Please design the seal between a robot's connector plate and its base. The plate is 4.76 mm steel sheet, 296 × 104 mm with 6 mm corners, and closes a 250 × 72 mm opening with 10 mm corners in a milled iron face. Measured from the middle of the opening, twelve M5 screws pass through the joint: at 0, ±68 and ±136 mm across, each 45 mm above and below the middle, and one at ±136 mm on the centre line.

The joint stands upright near the floor, in coolant mist and oil, at 5 to 45 °C. There is no pressure behind it, but live sockets are. It is opened now and then for service. We build 1,500 robots a year, with one seal in each.

A sheet plate held every 68 mm bows a little between its screws, so the seal must follow it. I use 2 mm NBR, squeezed to about 1.6 mm. Those 0.4 mm take up the bow, and NBR stands oil and coolant.

The outline copies the plate and the window copies the opening, so nothing hangs into the way of the sockets. That leaves a rim 16 mm wide above and below and 23 mm at the ends. The twelve holes are 5.5 mm. At the narrow rim they leave 6.2 mm of rubber toward the opening and 4.2 mm toward the outside, enough to stay whole when the plate is lifted off.

Everything is flat and of one thickness, so a steel-rule die cuts it from sheet in one stroke.

The part in CadQuery (millimetres):

```python
"""Connector gasket. x runs across and y up; the origin lies 94 mm below the middle of the opening."""

import cadquery as cq

SOFT_SHEET = 2
CLEAR = {3: 3.4, 4: 4.5, 5: 5.5, 6: 6.6, 8: 9, 10: 11, 12: 13.5, 16: 18.5}
PORT_Z = 94
PORT = (250, 72)
CONNECTOR_PLATE = (296, 104)
CONNECTOR_SCREWS = [*((y, PORT_Z + s * 45) for y in range(-136, 137, 68) for s in (1, -1)), *((s * 136, PORT_Z) for s in (1, -1))]


def oblong(length, width, radius, at):
    """A sheet with rounded corners."""
    return (
        cq.Workplane("XY")
        .center(*at)
        .rect(length, width)
        .extrude(SOFT_SHEET)
        .edges("|Z")
        .fillet(radius)
    )


def make_connector_gasket():
    screw_holes = cq.Workplane("XY").pushPoints(CONNECTOR_SCREWS).circle(CLEAR[5] / 2).extrude(SOFT_SHEET)
    return (
        oblong(*CONNECTOR_PLATE, 6, (0, PORT_Z))
        .cut(screw_holes)
        .cut(oblong(*PORT, 10, (0, PORT_Z)))
    )


result = make_connector_gasket()
```
